It closes the rear of a hollow robot-joint motor. Datum: motor axis and casing end face, rearward positive.

- Casing: bore 128, outside 148, four M4 threads on a 138 circle, from 22.5°.
- It carries the rear ball bearing, 55 by 10, from −3 to +7 mm, preloaded by a wave washer 0.7 thick when pressed.
- Winding ends fill a ring from 93 to 123 mm diameter and reach −1 mm.
- A brake of 8 N m sits at +9.5 mm: three M4 on an 80 circle, from 0°.
- Circuit board: four M3 posts on a 102 circle, from 45°.
- Motor leads pass at 180°, radius 54, and need 14 mm.
- A block that brings 18 W of heat is held by two M4, 20 mm either side of the 90° line, 53 mm out.
- 400 a year.

The bearing has to run true to the casing, so its seat and the pilot belong in one turned part. I use 6061: light, and a good path for the 18 W from the heat block into the casing.

A pilot 127.94 mm in diameter and 3 mm long centres the flange in the casing's 128 bore. The 55 mm bearing seat is 10.7 mm deep, which is the bearing plus its pressed washer. A lip with a 48 mm bore backs the washer.

The pilot reaches to −3 mm, where the windings are. A groove from 91 to 125 mm, 3 mm deep, lets them in and leaves 1 mm of air. This saves joint length, because bearing and windings lie side by side.

The rear face is flat at +9.5 mm for brake, posts and heat block, all on tapped holes. The brake's 8 N m puts only 8 / 0.040 / 3 = 67 N on each of its screws.

The part in build123d (millimetres):

```python
"""Rear flange 45. z runs rearward from the joint's output face; the casing's end face, the brief's datum, is at z = 145."""

from dataclasses import dataclass
from build123d import *

PITCH = {3: 0.5, 4: 0.7, 5: 0.8, 6: 1, 8: 1.25, 10: 1.5, 12: 1.75, 16: 2}
CLEARANCE = {3: 3.4, 4: 4.5, 5: 5.5, 6: 6.6, 8: 9, 10: 11, 12: 13.5}
CAP_HEAD = {3: (5.5, 2.5), 4: (7, 3), 5: (8.5, 4), 6: (10, 5), 8: (13, 6), 10: (16, 8), 12: (18, 10)}  # ISO 4762: head, key
SUNK_HEAD, SUNK_BELOW = 2.24, 0.3  # ISO 10642: head in diameters, and how far it lies under the face
SLIP = 0.06
TIGHT = 0.02
LEAD_IN = 0.5
SEAM, BAND = 2, 1.5  # gap between two links; thickness of the band over the link screws
SPONGE_SQUEEZE = 0.3
SPRING_GAP = 0.7  # for the wave washer of 0.5: the cam's thrust moves the rotor shaft 0.2 at most
CUP_RECESS = 2
PILOT = 3
COIL_GROOVE = 3
RING_GAP = 1.5
RING_LIP = (0.8, 0.2)
RING_THREAD = (0.5, 2, 3)
BUS_ANGLE, MOTOR_ANGLE, BRAKE_ANGLE = 0, 180, 270  # where wires pass the driver's edge, from the branch


@dataclass(frozen=True)
class Driver:
    """A round driver board: its notches are (angle, radius of the floor, width)."""

    name: str
    d: float
    circle: float
    bore: float
    notches: tuple
    bus: tuple  # the nets on its bus sockets, from pin 1 on


@dataclass(frozen=True)
class Brake:
    """A spring-applied brake that stands at the height foot, on a shaft with two flats."""

    d: float
    length: float
    screws: tuple
    foot: float
    shaft: float
    flats: float

    top = property(lambda b: b.foot + b.length)


@dataclass(frozen=True)
class Size:
    """One size of joint. Heights run from the housing's output face toward the cap; a screw ring is (circle, count, thread, length)."""

    gear: int
    ratio: int
    d: float
    wall: float
    out: float  # output face to the branch's axis
    back: float  # branch's axis to the cap's face
    cap: float
    gasket: float
    spigot: tuple  # output flange: diameter, length in the next link
    dish: tuple  # its recess: diameter, web
    link_screws: tuple  # radial: count, thread, length, distance from the seam
    bearing: tuple  # crossed roller: outside, raceway, width, pilot
    bearing_screws: tuple
    flange_screws: tuple
    cup: tuple  # outside, wall, length, boss, boss's thickness
    cup_screws: tuple
    ring: tuple  # toothed ring: outside, width
    ring_screws: tuple
    casing: tuple  # gear chamber outside, motor sleeve outside, flange, bulkhead
    motor: tuple  # outside, bore, length, end turns
    ball: tuple  # ball bearing: bore, outside, width
    shaft: tuple  # bore, rotor seat
    tube: tuple  # cable tube: bore, outside
    rear_screws: tuple
    lead_hole: tuple  # radius, diameter
    brake: tuple  # outside, length
    brake_screws: tuple
    driver: Driver

    bearing_top = property(lambda s: SEAM + s.bearing[2])
    seat = property(lambda s: s.bearing_top + s.casing[2])
    cup_foot = property(lambda s: s.bearing_top - CUP_RECESS)
    ring_top = property(lambda s: s.cup_foot + s.cup[2] + 1)
    ring_foot = property(lambda s: s.ring_top - s.ring[1])
    bulkhead_top = property(lambda s: s.ring_top + s.casing[3])
    stator_foot = property(lambda s: s.bulkhead_top - COIL_GROOVE + 1)
    stator_top = property(lambda s: s.stator_foot + s.motor[2])
    stack = property(lambda s: (s.stator_foot + s.motor[3], s.stator_top - s.motor[3]))
    coil_room = property(lambda s: (s.motor[1] + 1, s.motor[0] - 3))
    rear_foot = property(lambda s: s.stator_top + 1 - COIL_GROOVE)
    casing_top = property(lambda s: s.rear_foot + PILOT)
    rear_top = property(lambda s: s.rear_foot + s.ball[2] + 2.5)
    brake_top = property(lambda s: s.rear_top + s.brake[1])
    shaft_top = property(lambda s: s.brake_top + 5)
    board_foot = property(lambda s: s.brake_top + 12)
    encoder_top = property(lambda s: s.board_foot - RING_GAP)
    length = property(lambda s: s.out + s.back)
    mouth = property(lambda s: s.length - s.cap - s.gasket)
    mouth_d = property(lambda s: s.d - 2 * s.wall + 3)
    gasket_cut = property(lambda s: round(s.gasket / (1 - SPONGE_SQUEEZE)))
    collar_top = property(lambda s: s.seat + 3 * s.bearing_screws[2] + 6)
    neck = property(lambda s: s.d - 2 * BAND)
    journal = property(lambda s: s.ball[0] + TIGHT / 2)
    shaft_end = property(lambda s: s.ball[0] - 2)
    shaft_flats = property(lambda s: s.ball[0] - 4)
    dish_floor = property(lambda s: SEAM - s.dish[1])
    tube_neck = property(lambda s: s.tube[1] - 1)
    tube_top = property(lambda s: s.encoder_top - (sum(RING_LIP) if s is LARGE else 0))
    tube_shoulder = property(lambda s: s.tube_top - RING_THREAD[2])
    holding_brake = property(lambda s: Brake(*s.brake, s.brake_screws, s.rear_top, s.shaft_end, s.shaft_flats))


LARGE_DRIVER = Driver("Large driver", 120, 102, 16, ((BUS_ANGLE, 48, 18), (MOTOR_ANGLE, 34, 16), (BRAKE_ANGLE, 44, 8)),
                      ("+48V", "+48V", "+48V", "CANH", "GND", "GND", "GND", "CANL"))
LARGE = Size(45, 120, d=190, wall=8, out=112, back=122, cap=14, gasket=7, spigot=(172, 16), dish=(130, 11), link_screws=(12, 6, 20, 8),
             bearing=(182, 140, 24, 80), bearing_screws=(171, 16, 5, 35), flange_screws=(112, 12, 8, 30),
             cup=(114, 0.9, 58, 72, 8), cup_screws=(54, 8, 12, 25), ring=(155, 19), ring_screws=(140, 16, 8, 30),
             casing=(160, 148, 5, 15), motor=(128, 90, 48, 5), ball=(35, 55, 10), shaft=(26, 41), tube=(20, 24),
             rear_screws=(138, 4, 4, 16), lead_hole=(54, 14), brake=(90, 21), brake_screws=(80, 3, 4, 25), driver=LARGE_DRIVER)
HEAT_BRIDGE = (60, 27, 47, 59)
BRIDGE_SCREWS = (20, 4, 35)
DOWN = Vector(0, 0, -1)
BELOW = (Align.CENTER, Align.CENTER, Align.MAX)


def half_section(*corners, on=Plane.XZ):
    """Half the section of a turned shape. A corner is (diameter, z), (diameter, z, chamfer) or (diameter, z, -radius)."""
    with BuildSketch(on) as section:
        with BuildLine():
            Polyline([(corner[0] / 2, corner[1]) for corner in corners], close=True)
        make_face()
        for d, z, size in (corner for corner in corners if len(corner) == 3):
            vertex = section.vertices().sort_by_distance((d / 2, z, 0))[0]
            if size > 0:
                chamfer(vertex, size)
            else:
                fillet(vertex, -size)
    return section.sketch


def ring_section(bore, outside, foot, top):
    return half_section((bore, foot), (outside, foot), (outside, top), (bore, top))


def polar(radius, angle, z=0):
    return Vector(radius, 0, z).rotate(Axis.Z, angle)


def circle_of(d, count, z=0, start=None):
    """Points evenly spaced on a circle, half a step off the x axis unless start says otherwise."""
    return [polar(d / 2, (180 / count if start is None else start) + k * 360 / count, z) for k in range(count)]


def both_sides(points, z=0):
    return [Vector(side * x, y, z) for x, y in points for side in (-1, 1)]


def inward(point):
    return Vector(-point.X, -point.Y, 0).normalized()


@dataclass(frozen=True, eq=False)
class Drilling:
    """A hole from at along a direction: drilled to d and depth, then tapped, reamed, countersunk or counterbored."""

    at: Vector
    along: Vector
    d: float
    depth: float
    tap: float = 0
    tap_depth: float = 0
    pitch: float = 0
    sink: float = 0
    counterbore: tuple = ()
    ream: bool = False

    def moved(self, place):
        at = (place * Pos(self.at)).position
        return Drilling(**{**vars(self), "at": at, "along": (place * Pos(self.at + self.along)).position - at})

    def seat(self, lift=0):
        """Where a screw's head bears, lift above the mouth."""
        below = self.counterbore[1] if self.counterbore else SUNK_BELOW if self.sink else 0
        return Plane(self.at + self.along * (below - lift), z_dir=-self.along).location


def tapped(points, along, m, depth, through=False, pitch=0):
    pitch = pitch or PITCH[m]
    return [Drilling(Vector(p), Vector(along or inward(p)), round(m - pitch, 1), depth if through else depth + 3 * pitch, m, depth, pitch) for p in points]


def plain(points, along, d, depth, **more):
    return [Drilling(Vector(p), Vector(along or inward(p)), d, depth, **more) for p in points]


def passing(points, along, m, depth, sunk=False, counterbore=0):
    return plain(points, along, CLEARANCE[m], depth, sink=round(SUNK_HEAD * m + 2 * SUNK_BELOW, 2) if sunk else 0, counterbore=(CAP_HEAD[m][0] + 0.5, counterbore) if counterbore else ())


def drill(*patterns):
    """Cuts patterns of like holes from the part being built."""
    for holes in patterns:
        first = holes[0]
        with Locations(*[Plane(hole.at, z_dir=-hole.along) for hole in holes]):
            if first.sink:
                with Locations((0, 0, 1)):
                    Cone(first.d / 4, first.sink / 2 + 1, first.sink / 2 + 1 - first.d / 4, rotation=(0, 0, 45), align=BELOW, mode=Mode.SUBTRACT)
            if first.tap_depth < first.depth:
                Cylinder(first.d / 2, first.depth, align=BELOW, mode=Mode.SUBTRACT)
            if first.tap:
                Cylinder(first.tap / 2, first.tap_depth, align=BELOW, mode=Mode.SUBTRACT)
            if first.counterbore:
                Cylinder(first.counterbore[0] / 2, first.counterbore[1], align=BELOW, mode=Mode.SUBTRACT)


def rear_flange_holes(s):
    """For its own screws, the brake's, the standoffs and the motor's leads."""
    rim, thick = s.rear_top - s.casing_top, s.rear_top - s.rear_foot
    return [passing(circle_of(*s.rear_screws[:2], s.rear_top, 22.5), DOWN, s.rear_screws[2], rim),
            tapped(circle_of(*s.brake_screws[:2], s.rear_top, 0), DOWN, s.brake_screws[2], thick, through=True),
            tapped(circle_of(s.driver.circle, 4, s.rear_top), DOWN, 3, rim, through=True),
            plain([polar(s.lead_hole[0], MOTOR_ANGLE, s.rear_top)], DOWN, s.lead_hole[1], thick)]


BRIDGE_SCREW_AT = (BRIDGE_SCREWS[0], sum(HEAT_BRIDGE[2:]) / 2)
BRIDGE_THREADS = tapped(both_sides([BRIDGE_SCREW_AT], LARGE.rear_top), DOWN, BRIDGE_SCREWS[1], LARGE.rear_top - LARGE.rear_foot - COIL_GROOVE, through=True)


def rear_flange_section(s):
    pilot, sleeve, lip, floor = s.motor[0] - SLIP, s.casing[1], s.ball[1] - 7, s.rear_foot + s.ball[2] + SPRING_GAP
    return half_section((s.ball[1], s.rear_foot, LEAD_IN), (pilot, s.rear_foot, LEAD_IN), (pilot, s.casing_top), (sleeve, s.casing_top), (sleeve, s.rear_top, LEAD_IN),
                        (lip, s.rear_top), (lip, floor), (s.ball[1], floor))


s = LARGE

with BuildPart() as flange:
    revolve(rear_flange_section(s))
    revolve(ring_section(*s.coil_room, s.rear_foot, s.rear_foot + COIL_GROOVE), mode=Mode.SUBTRACT)
    drill(*rear_flange_holes(s))
    if s is LARGE:
        drill(BRIDGE_THREADS)

result = flange.part
```
